In a delivery robot, this level member ties four lower posts to the tray column and carries the electronics, indoors, 2,000 a year, inside a rounded shell that is 468 mm wide within and reaches from y = -277 to 253 (x across, y rearward from the robot's centre). Screws pass through it: M6 to posts at (±50, -158), (±122, 130) and column at (±58, -225.5), which brings 70 N m fore and aft; 3.5 mm to slot covers below at (±85, -163), (±178, -111), (±85, 165), (±172, 135). From above it holds M5 at (±45, 194); M4 at (±135, ±100), (±203, ±46), (±71, -82), (-147, -41), (-147, 81), (105, -17), (155, 33); M3 at (±85, 121), (±85, -9), (-18, 118), (20, -6), (26, 48), (120, 61.3), (160, 82.7); a 60 mm fan blows through at (130, 8), and 22 mm grommets sit at (±96, -128), (±94, -41), (±96, 142), (0, 150).

The column's moment sets the thickness. The column's foot takes it as far as the front posts, and from there the deck carries it to the rear posts, 288 mm further back. If a strip 200 mm wide takes all 70 N m, 5 mm of steel sees 70,000 / 833 = 84 MPa. At 3 mm it would see 233 MPa, the yield of S235.

Five millimetres also gives an M5 screw six threads, so most of what sits on top is screwed into tapped holes and needs no nuts underneath, where nobody can reach once the base is closed. Only the screws that go on into posts, column and slot covers get clearance holes.

The piece stays flat, so it is laser cut in one pass, then drilled, tapped and zinc plated. The outline narrows to front and rear with the shell, and its corners are rounded by 20 mm. The fan's opening is 57 mm, and the seven cable holes take their grommets directly.

CAD program (build123d, mm):

```python
"""Deck."""

import math
from build123d import *

FRONT, REAR = -1, 1
SIDES = (-1, 1)
UP = Vector(0, 0, 1)
CLEARANCE = {2.9: 3.4, 3: 3.4, 3.5: 4, 4: 4.5, 5: 5.5, 6: 6.6}
WELL_SCREWS = [(x, y) for x in (-135, 135) for y in (-100, 100)]
SLOT_POSTS = {FRONT: ((85, -163), (178, -111)), REAR: ((85, 165), (172, 135))}
DECK_Z = 189
DECK_T = 5
DECK_OUTLINE = ((80, -244), (150, -215), (205, -130), (214, -40), (214, 40), (205, 110), (150, 195), (90, 220))
POSTS = [(-50, -158), (50, -158), (-122, 130), (122, 130)]
UPRIGHT_X = 58
UPRIGHT_FRONT = -238
UPRIGHT_BACK = -213
UPRIGHT_Y = (UPRIGHT_FRONT + UPRIGHT_BACK) / 2
UPRIGHTS = [(s * UPRIGHT_X, UPRIGHT_Y) for s in SIDES]
REAR_FOOT_SCREWS = [(-45, 194), (45, 194)]
SIDE_BRACKET_SCREWS = [(203, -46), (203, 46)]
WHEEL_Y = -41
PIVOT_Y = -121
MOTOR_WAY = (94, PIVOT_Y)  # only its x counts here: the motors' cables pass the deck at y = WHEEL_Y
BOARD_AT = (0, 56)
BOARD_HOLES = [(x, y) for x in (-85, 85) for y in (-65, 65)] + [(-18, 62), (20, -62), (26, -8)]
BRAKE_AT = (140, 72)
BRAKE_HOLES = [(-20, -10.7), (20, 10.7)]
DRIVER_AT = (0, -82)
DRIVER_HOLES = [(-71, 0), (71, 0)]
COMPUTER_AT = (-147, 20)
COMPUTER_HOLES = [(0, -61), (0, 61)]
FAN, FAN_AT, FAN_HOLES = (60, 15), (130, 8), [(-25, -25), (25, 25)]
DECK_WAY_D = 22
DECK_WAYS = [(s * x, y) for s in SIDES for x, y in ((96, -128), (MOTOR_WAY[0], WHEEL_Y), (96, 142))] + [(0, 150)]


def mirrored(points):
    """An outline from its right half."""
    return [*points, *((-x, y) for x, y in points[::-1] if x)]


def pin(at, way, d, length, draft=0.0):
    """A round pin from a point along a way; it widens by the draft."""
    plane = Plane(origin=at, z_dir=way)
    return Solid.make_cone(d / 2, d / 2 + length * math.tan(math.radians(draft)), length, plane) if draft else Solid.make_cylinder(d / 2, length, plane)


def holes(spots, d, z, depth):
    return [pin((x, y, z), UP, d, depth) for x, y in spots]


def around(middle, spots):
    return [(middle[0] + x, middle[1] + y) for x, y in spots]


def both_sides(spots):
    return [(s * x, y) for s in SIDES for x, y in spots]


def rounded(corners, radius):
    """A polygon with rounded corners."""
    face = Face(Wire.make_polygon(corners))
    return face.fillet_2d(radius, face.vertices())


def unit_screws():
    return around(DRIVER_AT, DRIVER_HOLES) + around(COMPUTER_AT, COMPUTER_HOLES)


with BuildPart() as deck:
    with BuildSketch(Plane.XY.offset(DECK_Z)):
        add(rounded(mirrored(DECK_OUTLINE), 20))
        with Locations(DECK_WAYS):
            Circle(DECK_WAY_D / 2, mode=Mode.SUBTRACT)
        with Locations(FAN_AT):
            Circle(FAN[0] / 2 - 1.5, mode=Mode.SUBTRACT)
    extrude(amount=DECK_T)
    sizes = ((CLEARANCE[6], POSTS + UPRIGHTS), (5, REAR_FOOT_SCREWS), (CLEARANCE[4], both_sides(SLOT_POSTS[FRONT] + SLOT_POSTS[REAR])), (3, around(BOARD_AT, BOARD_HOLES) + around(BRAKE_AT, BRAKE_HOLES)),
             (4, WELL_SCREWS + both_sides(SIDE_BRACKET_SCREWS) + unit_screws() + around(FAN_AT, FAN_HOLES)))
    add([hole for d, spots in sizes for hole in holes(spots, d, DECK_Z, DECK_T)], mode=Mode.SUBTRACT)

result = deck.part
```
